We need 1,500 a year of the arm that turns on a camera gimbal's yaw motor and carries its roll motor. In millimetres from the yaw rotor's seat floor, on its axis: the rotor is a Ø17 ring, its shaft flange is Ø13.6 × 0.9 below the floor with M1.4 screws at ±4.6/±1.9 (sideways/back), and a fixed ring 4.4 above has a stop groove of outer radius 9.55, 1.1 deep, for ±163° from the rear. The roll axis passes a point 6.5 ahead and 29 below and rises 20° rearwards; back along it from there, the fork's hub ends at 23.9, its stop tooth (radius 9.4, ±8° wide) at 25, turning ±63° from the top, and the motor's Ø17.6 plate spans 25.2 to 26.4, with M1.4 screws from behind at radius 6.5, ±60° from the left as seen from the front, and, on the side away from these screws, a half-ring encoder board of radius 8.3 that ends 1.1 past the middle and with its plug reaches 1.8 behind the plate. Four cables up to Ø1.2 pass from the hollow yaw shaft to the motor's rear under a screwed front cover and a snap-on rear one; 20 N acts up to 12.8 from that point, and a hand may turn either joint against its stop with 0.4 N·m.

The arm joins two precise round seats at an angle and must be light, so it is milled from 7075-T6 and anodised.

The yaw cup is Ø20 mm, which leaves about 1.5 mm of wall round the rotor. A square-ended tooth on its rim reaches 0.9 mm into the fixed groove. A hand's 0.4 N·m puts 44 N on it at 9 mm radius; 44 N × 0.85 mm over 0.7 mm³ gives about 53 MPa at its root, which 7075 bears easily. The roll housing starts at 24.1 mm, 0.2 mm behind the fork's hub, and has its own arc groove for the fork's tooth.

Between them the arm is 12.2 mm wide and 5.4 mm deep. A 6.4 mm channel, open to the front, takes the cables side by side and leaves 1.1 mm of skin behind. A shallow rebate holds the front cover flush; undercut grooves behind hold the snap cover.

The weak place is where the channel runs into the motor's rear room and only two side walls remain. There 20 N × 43 mm over roughly 13 mm³ gives about 66 MPa, an estimate to be tested, and low for 7075.

The model, in build123d:

```python
"""Yaw arm."""

import math
from build123d import *

HEAD_Z = 10  # height where the roll, pitch and optical axes meet; like YAW_AT, it counts from the gimbal's underside, 39 below the seat floor
HEAD_Y = -6.5  # that point lies ahead of the yaw axis
ROLL_SLOPE = 20  # the roll axis rises to the rear
ROLL_TRAVEL = 60
OVERRUN = 3
YAW_AT = 39
ROLL_AT = 19.7
THREAD = 1.4
CLEAR = 1.6
LEAD_IN = 0.3
GLUE_PLAY = 0.04  # on the diameter of a bonded seat
MOULD_PLAY = 0.1
ROTOR_D = 17
CARRIER_D = 17.6
PLATE_TOP = 6.7
SHAFT_FLANGE_D = 13.6
SHAFT_FLANGE_T = 0.9
SHAFT_SCREW = (1.9, 4.6)
CUP_SKIN = 0.6  # between a cup's floor and the cable slot under it
MOUNT_R, MOUNT_ANGLES, MOUNT_T, LUG_W, WINDOW_R = 6.5, (60, -60), 0.8, 3.2, 8.45
TOOTH_R, TOOTH_ARC, TOOTH_TOP, TOOTH_CORNER = 9.4, 8, 5.3, 0.35  # stop tooth on a cup's rim, with square ends
GROOVE_R, GROOVE_H, GROOVE_CORNER = 9.55, 1.1, 0.5  # and the groove that it runs in
HOUSING_R, HOUSING_END_R = 10, 9.75
CAP_R = 9
TAIL_ROOM_W, TAIL_ROOM, WIRE_WAY_W = 9.4, 14.2, 3  # under a cap
CLIP_W = 3
HOOK_LEDGE = 0.3
FINGER_LEDGE = 0.55
CLIP_GROOVE_DEPTH, CLIP_GROOVE_H, CLIP_CUTTER_R, CLIP_GROOVE_ARC = 0.45, 1, 3, 11
PRY_W, PRY_DEPTH, PRY_AT = 3, 0.6, 11  # a notch under the tail's edge, for a nail
CUP_LOW = -3.1
CUP_TOP = 4
ARM_W, ARM_FRONT_U, ARM_CREASE_W, ARM_BLEND = 12.2, 24.1, 14.4, 5
ARM_BACK_U, ARM_KNEE_W, ARM_LEAN, ARM_TOP = 29.5, 15.6, 20, 3.2
TONGUE_W, TONGUE_T, TONGUE_END_W, TONGUE_R = 10.2, 1, 11.5, 1.1
YAW_CAP_SCREW = (4.4, 4.2)  # a driver reaches it between camera and fork
CUP_SLOT_SPAN, CUP_SLOT_R = (-8.3, 10.5), 3.1
CHANNEL_W, CHANNEL_SPAN, ARM_SKIN = 6.4, (12.3, 21.2), 1.1


def polar(radius, angle):
    return radius * math.cos(math.radians(angle)), radius * math.sin(math.radians(angle))


def tan(angle):
    return math.tan(math.radians(angle))


def corners(x, y):
    return [(sx * x, sy * y) for sx in (-1, 1) for sy in (-1, 1)]


def both_sides(*spots):
    return [(side * x, y) for x, y in spots for side in (-1, 1)]


MOUNT_SPOTS = [polar(MOUNT_R, angle) for angle in MOUNT_ANGLES]
YAW_CAP_SPOTS = both_sides(YAW_CAP_SCREW)
YAW_SHAFT_SPOTS = corners(*SHAFT_SCREW[::-1])
FORK_HUB = Plane((0, ROLL_AT, 0), x_dir=(-1, 0, 0), z_dir=(0, 1, 0))
ARM_HEAD = Pos(0, HEAD_Y, HEAD_Z - YAW_AT) * Rot(ROLL_SLOPE, 0, 0)  # the fork, seen from the arm
ARM_MOTOR = Plane(ARM_HEAD * FORK_HUB.location)


def polygon(points, plane=Plane.XY):
    with BuildSketch(plane) as sketch:
        Polygon(*points, align=None)
    return sketch.sketch


def turn(points, frame=Plane.XY, mode=Mode.ADD):
    """Revolves a half section of (radius, height) about the frame's z."""
    section = polygon(points, Plane(frame.origin, x_dir=frame.x_dir, z_dir=-frame.y_dir))
    revolve(section, Axis(frame.origin, frame.z_dir), mode=mode)


def prism(sketch, low, high, frame=Plane.XY, mode=Mode.ADD):
    """Extrudes a flat sketch between two heights of the frame."""
    extrude(frame.offset(low).location * sketch, high - low, dir=frame.z_dir, mode=mode)


def pocket(sketch, low, high, frame=Plane.XY):
    prism(sketch, low, high, frame, Mode.SUBTRACT)


def discs(diameter, spots=((0, 0),)):
    with BuildSketch() as sketch:
        with Locations(*spots):
            Circle(diameter / 2)
    return sketch.sketch


def oblong(width, length, centre=(0, 0), radius=0):
    with BuildSketch() as sketch:
        with Locations(centre):
            RectangleRounded(width, length, radius) if radius else Rectangle(width, length)
    return sketch.sketch


def seat(diameter, floor, mouth, frame=Plane.XY, lead_in=LEAD_IN):
    """A round seat with a lead-in chamfer at its mouth."""
    r, way = diameter / 2, math.copysign(1, mouth - floor)
    turn([(0, floor), (r, floor), (r, mouth - way * lead_in), (r + lead_in, mouth), (0, mouth)], frame, Mode.SUBTRACT)


def keyhole(radius, width, length, blend, end_r=0):
    """A disc with a tail toward +y."""
    with BuildSketch() as sketch:
        Circle(radius)
        Rectangle(width, length, align=(Align.CENTER, Align.MIN))
        fillet([v for v in sketch.vertices() if 0 < v.Y < radius], blend)
        if end_r:
            fillet(sketch.vertices().group_by(Axis.Y)[-1], end_r)
    return sketch.sketch


def arc_slot(radius, half_width, middle, half_angle):
    with BuildSketch() as sketch:
        for start in (middle - half_angle, middle):
            SlotArc(Edge.make_three_point_arc(*(polar(radius, start + half_angle * k / 2) for k in range(3))), 2 * half_width)
    return sketch.sketch


def sector(inner, outer, half_angle, corner):
    """A piece of a ring about +y, with radial ends and round outer corners."""
    with BuildSketch() as sketch:
        with BuildLine():
            arcs = [CenterArc((0, 0), radius, 90 - half_angle, 2 * half_angle) for radius in (inner, outer)]
            for end in (0, 1):
                Line(arcs[0] @ end, arcs[1] @ end)
        make_face()
        fillet([v for v in sketch.vertices() if math.hypot(v.X, v.Y) > (inner + outer) / 2], corner)
    return sketch.sketch


def stop_tooth():
    return sector((ROTOR_D + GLUE_PLAY) / 2 + 0.2, TOOTH_R, TOOTH_ARC, TOOTH_CORNER)


def stop_groove(travel):
    return sector(ROTOR_D / 2, GROOVE_R, travel + OVERRUN + TOOTH_ARC, GROOVE_CORNER)


def motor_window():
    """The opening behind a motor, with two lugs for its screws."""
    with BuildSketch() as sketch:
        Circle(WINDOW_R)
        for angle in MOUNT_ANGLES:
            with Locations(polar(MOUNT_R + 2, angle)):
                SlotCenterToCenter(4, LUG_W, rotation=angle, mode=Mode.SUBTRACT)
        fillet([v for v in sketch.vertices() if abs(v.Y) > 0.5 and abs(math.hypot(v.X, v.Y) - WINDOW_R) < 1e-4], 1.05)
    return sketch.sketch


def cap_room(shrink=0):
    return keyhole(CARRIER_D / 2 - shrink, TAIL_ROOM_W - 2 * shrink, TAIL_ROOM - shrink, 2 + shrink, 1.6 - shrink)


def clip_grooves(face, frame, side):
    """A disc cutter's grooves for the hook and the fingers of a cap that lies on that face, and a pry notch on one side."""
    r = CLIP_CUTTER_R
    front = arc_slot(CARRIER_D / 2 + CLIP_GROOVE_DEPTH - r, r, 270, CLIP_GROOVE_ARC)
    with BuildSketch() as tail:
        with Locations((0, TAIL_ROOM + CLIP_GROOVE_DEPTH - r)):
            SlotCenterToCenter(CLIP_W + 2 * MOULD_PLAY, 2 * r)
    for groove, ledge in ((front, HOOK_LEDGE), (tail.sketch, FINGER_LEDGE)):
        pocket(groove, face - ledge - CLIP_GROOVE_H, face - ledge, frame)
    pocket(oblong(CAP_R, PRY_W, (side * CAP_R / 2, PRY_AT)), face - PRY_DEPTH, face, frame)


def wire_way(start):
    return oblong(WIRE_WAY_W, TAIL_ROOM - start, (0, (TAIL_ROOM + start) / 2), 1.1)


def rotor_cup(rim, frame):
    """Seats for a rotor ring and for the flange of its shaft."""
    seat(ROTOR_D + GLUE_PLAY, 0, rim, frame, 0.2)
    seat(SHAFT_FLANGE_D, -SHAFT_FLANGE_T, 0, frame, 0.15)


def arm_point(u, w):
    """A point given along and across the roll axis, as (y, z) of the arm."""
    spot = (ARM_HEAD * Pos(0, u, w)).position
    return spot.Y, spot.Z


def up_slope(point, z):
    """From a point of the arm's upper part along its slope to the height z."""
    return point[0] - (z - point[1]) * tan(ROLL_SLOPE + ARM_LEAN), z


def arm_front(depth=0):
    """The arm's front from the roll axis up to the yaw cup, or a line that much deeper in it."""
    crease = arm_point(ARM_FRONT_U + depth, ARM_CREASE_W + depth * tan(ARM_LEAN / 2))
    return [arm_point(ARM_FRONT_U + depth, 0), crease, up_slope(crease, CUP_LOW)]


def tongue_outline(play=0):
    """The arm's cover, seen along the roll axis."""
    return oblong(TONGUE_W + 2 * play, 20, (0, TONGUE_END_W - play + 10), TONGUE_R + play)


front, back = ARM_FRONT_U - ROLL_AT, ARM_BACK_U - ROLL_AT
knee, inside = arm_point(ARM_BACK_U, ARM_KNEE_W), HOUSING_R / 2
with BuildPart() as arm:
    side = arm_front() + [(inside, CUP_LOW), (inside, ARM_TOP), up_slope(knee, ARM_TOP), knee, arm_point(ARM_BACK_U, 0)]
    prism(polygon(side), -ARM_W / 2, ARM_W / 2, Plane.YZ)
    prism(keyhole(HOUSING_END_R - 0.1, ARM_W, ARM_CREASE_W, ARM_BLEND), front, back, ARM_MOTOR)
    turn([(0, CUP_LOW), (HOUSING_END_R, CUP_LOW), (HOUSING_R, CUP_TOP), (0, CUP_TOP)])
    turn([(0, front), (HOUSING_R, front), (HOUSING_END_R, back), (0, back)], ARM_MOTOR)
    # yaw rotor cup, with the stop tooth on its rim
    rotor_cup(CUP_TOP, Plane.XY)
    prism(stop_tooth(), CUP_TOP, TOOTH_TOP)
    start, end = CUP_SLOT_SPAN
    pocket(oblong(CHANNEL_W, end - start, (0, (start + end) / 2), CUP_SLOT_R), CUP_LOW, -CUP_SKIN)
    pocket(discs(THREAD, YAW_SHAFT_SPOTS + YAW_CAP_SPOTS), CUP_LOW, -SHAFT_FLANGE_T)
    # rebate for the cover, and the cable channel under it
    with BuildPart(mode=Mode.SUBTRACT):
        prism(polygon(arm_front(TONGUE_T) + arm_front(-1)[::-1]), -ARM_W / 2, ARM_W / 2, Plane.YZ)
        prism(tongue_outline(MOULD_PLAY), -ROLL_AT, back, ARM_MOTOR, Mode.INTERSECT)
    with BuildPart(mode=Mode.SUBTRACT):
        floor = arm_point(ARM_BACK_U - ARM_SKIN, ARM_KNEE_W)
        section = [arm_point(ARM_BACK_U - ARM_SKIN, 0), floor, up_slope(floor, 0), (inside, 0), (inside, HEAD_Z - YAW_AT)]
        prism(polygon(section), -CHANNEL_W / 2, CHANNEL_W / 2, Plane.YZ)
        low, high = CHANNEL_SPAN
        prism(oblong(CHANNEL_W, high - low, (0, (low + high) / 2), 1.55), 0, back, ARM_MOTOR, Mode.INTERSECT)
    # roll motor: pilot in front, lugs and room for the encoder behind
    seat(CARRIER_D, PLATE_TOP, front, ARM_MOTOR, 0.2)
    pocket(stop_groove(ROLL_TRAVEL), front, front + GROOVE_H, ARM_MOTOR)
    pocket(motor_window(), PLATE_TOP, back, ARM_MOTOR)
    pocket(cap_room(), PLATE_TOP + MOUNT_T, back, ARM_MOTOR)
    pocket(wire_way(MOUNT_R), PLATE_TOP, back, ARM_MOTOR)
    clip_grooves(back, ARM_MOTOR, 1)
    pocket(discs(CLEAR, MOUNT_SPOTS), PLATE_TOP, back, ARM_MOTOR)

result = arm.part
```
